In a robot's suspension, a lever and the wheel arm above it are linked by a compression spring, and this part pulls on the lever from the spring's top. Measured up from the lever's top face, where a 13 mm thick tip is tapped M6, it passes a rubber ring of 7.4 mm bore (0 to 12 mm), a washer of 10.5 mm bore (to 14), the arm's slot of 9.5 × 19 mm (to 40), a plastic cup of 8.5 mm bore (to 43), a spring of 13.4 mm inside diameter (to 79) and a second such cup (to 82), on which lie a 2 mm washer of 6.6 mm bore and an M6 lock nut 7 mm high. Lever and arm each swing 3.5° either way, so that the lower cup slides on the arm and drags on this part. The spring pulls with 147 N at rest and up to 365 N; 4,000 a year, for dry indoor use.

The stack sets a fixed length of 82 mm, and that length sets the spring's preload. So the rod has a shoulder at each end, 82 mm apart: one seats on the lever, the other stops the top washer. The fitter screws the rod down snug, then tightens the nut to 4 N·m. That turns the rod the same way and so tightens both ends; there is nothing to adjust.

Bright bar of 7.938 mm passes the 8.5 mm cups and the slot as bought, and stretches the rubber ring enough to hold it. Only the ends are turned. The lower M6 thread is 13 mm long, to fill the lever's tip; the upper is 11 mm, for washer, nut and 2 mm to spare.

Each thread ends in a relief 4.6 mm in diameter and 2 mm wide, so that the shoulder seats fully. This is the weakest section: 365 N on 16.6 mm² is 22 MPa, but tightening loads it far more. 4 N·m pulls with about 3.3 kN, which is 200 MPa, or 270 MPa with the twist. Bright free-cutting steel yields at about 400 MPa, so the 10 N·m usual for an M6 screw would overstretch it. The grip is needed, too: at a friction of 0.2 the lower cup drags with up to 73 N, 40 mm up, and bends the rod's foot with 2.9 N·m. The clamped shoulder stays shut to over 4 N·m; a loose one would leave the neck to bend at 300 MPa, and in time to break. A 2.5 mm cross hole at 60 mm takes a tommy bar for screwing the rod in before the spring goes on. Free-cutting steel suits the threading.

The model, in build123d:

```python
"""Guide rod. M6 at both ends; its shoulders set the spring's preload."""

import math
from build123d import *

RIGHT = (1, 0, 0)
ARM_TOP = 102
ROD_Z = 62
ROD_D, ROD_ENDS, ROD_RELIEF, TOMMY_Z, TOMMY_D = 7.938, (13, 11), (4.6, 2), 60, 2.5
SPRING_FITTED = 36
CUP_T = 3
SPRING_LOW = ARM_TOP + CUP_T
SPRING_TOP = SPRING_LOW + SPRING_FITTED
ROD_TOP = SPRING_TOP + CUP_T
ROD_LENGTH = ROD_TOP - ROD_Z


def tan(angle):
    return math.tan(math.radians(angle))


def peg(at, way, d, length, draft=0):
    """A round boss, pin or hole that widens along its way by the draft."""
    plane = Plane(origin=at, z_dir=way)
    return Solid.make_cone(d / 2, d / 2 + length * tan(draft), length, plane) if draft else Solid.make_cylinder(d / 2, length, plane)


def turned(*profile):
    """A solid of revolution about z from (radius, z) points."""
    with BuildPart() as part:
        with BuildSketch(Plane.XZ):
            Polygon(*profile, align=None)
        revolve(axis=Axis.Z)
    return part.part


def ring(outer, bore, length, z=0):
    return turned((bore / 2, z), (outer / 2, z), (outer / 2, z + length), (bore / 2, z + length))


low, high, r = -ROD_ENDS[0], ROD_LENGTH + ROD_ENDS[1], ROD_D / 2
with BuildPart() as rod:
    add(turned((0, low), (2.3, low), (3, low + 0.7), (3, 0), (r, 0), (r, ROD_LENGTH), (3, ROD_LENGTH), (3, high - 0.7), (2.3, high), (0, high)))
    add([ring(ROD_D, *ROD_RELIEF, z) for z in (-ROD_RELIEF[1], ROD_LENGTH)], mode=Mode.SUBTRACT)
    add(peg((-ROD_D, 0, TOMMY_Z), RIGHT, TOMMY_D, 2 * ROD_D), mode=Mode.SUBTRACT)  # for the tommy bar that screws it into the rear lever

result = rod.part
```
